A 490 kg shielded side door hangs on two of these, 561 mm apart in height. Datum is the upright hinge pin. The door's steel plate has its inner face 12 mm outboard of the pin and ends 21 mm in front of it; your part is fixed to that face. A bronze bush, 24 mm outside and 25 mm long with a 2 mm flange, is pressed in.

The part must also stop the door at 90°, against a fixed 70 mm square post with 10 mm corner radii. The post's near faces lie 35 mm inboard of the pin and 10 mm in front of it. From 35 mm behind the pin a fixed wall runs back, its inner face 12 mm outboard.

Loads: 4 kN sideways at each pin, 4.8 kN downward on the lower one, and 1.6 kN on the stop. 40 a year.

Hinge eye, welding arm and stop all lie in one plane, so I cut them as one piece from 25 mm S235 plate, as thick as the bush is long. The laser cuts the outline, and the bore is reamed to 24 mm.

The eye is 40 mm across, leaving 8 mm round the bush: 4,000 / (2 × 8 × 25) = 10 MPa. The arm lies against the door's plate and reaches 90 mm forward of the pin, so 69 mm of it can be welded.

A tail 20 mm wide points 60 mm back. With the door shut it passes 2 mm inside the fixed wall. At 90° it has swung round to lie flat on the post's face, touching about 50 mm from the pin. There 1.6 kN bends it at the eye's edge with 1,600 × 30 = 48 N m, or 29 MPa. The stop therefore needs no separate part or adjustment.

CAD program (CadQuery, mm):

```python
"""Door knuckle."""

import math
import cadquery as cq

WIDTH = 1125
SKIN = 2
SIDE = WIDTH / 2 - SKIN
CASE = 10
CASE_HALF = SIDE - CASE
SIDE_HINGE = (22 - SIDE, 955)
KNUCKLE = (40, 25)
KNUCKLE_ARMS = (90, 60)
HINGE_POST = (35, -10)
HINGE_BUSH = (20, 24, KNUCKLE[1], 32, 2)


def polar(r, degrees):
    return r * math.cos(math.radians(degrees)), r * math.sin(math.radians(degrees))


def knuckle(bore, arm):
    """About the hinge's pin: x points inboard, y to the back, and z up from the underside."""
    d, thick = KNUCKLE
    return (
        cq.Workplane("XY")
        .circle(d / 2)
        .extrude(thick)
        .union(arm)
        .faces(">Z")
        .workplane(origin=(0, 0, thick))
        .hole(bore)
    )


def make_door_knuckle():
    """Its tail meets the post when the door stands at a right angle."""
    face, (long, tail), half = -CASE_HALF - SIDE_HINGE[0], KNUCKLE_ARMS, -HINGE_POST[1]
    arm = (
        cq.Workplane("XY")
        .polyline([
            (face, 0),
            (face, -long),
            (face + 10, -long),
            polar(KNUCKLE[0] / 2, -15),
            (half, 0),
            (half, tail),
            (-half, tail),
            (-half, 0),
        ])
        .close()
        .extrude(KNUCKLE[1])
    )
    arm = arm.edges("|Z").edges("<Y").edges(">X").fillet(4)
    arm = arm.edges("|Z").edges(">Y").fillet(3)
    return knuckle(HINGE_BUSH[1], arm)


result = make_door_knuckle()
```
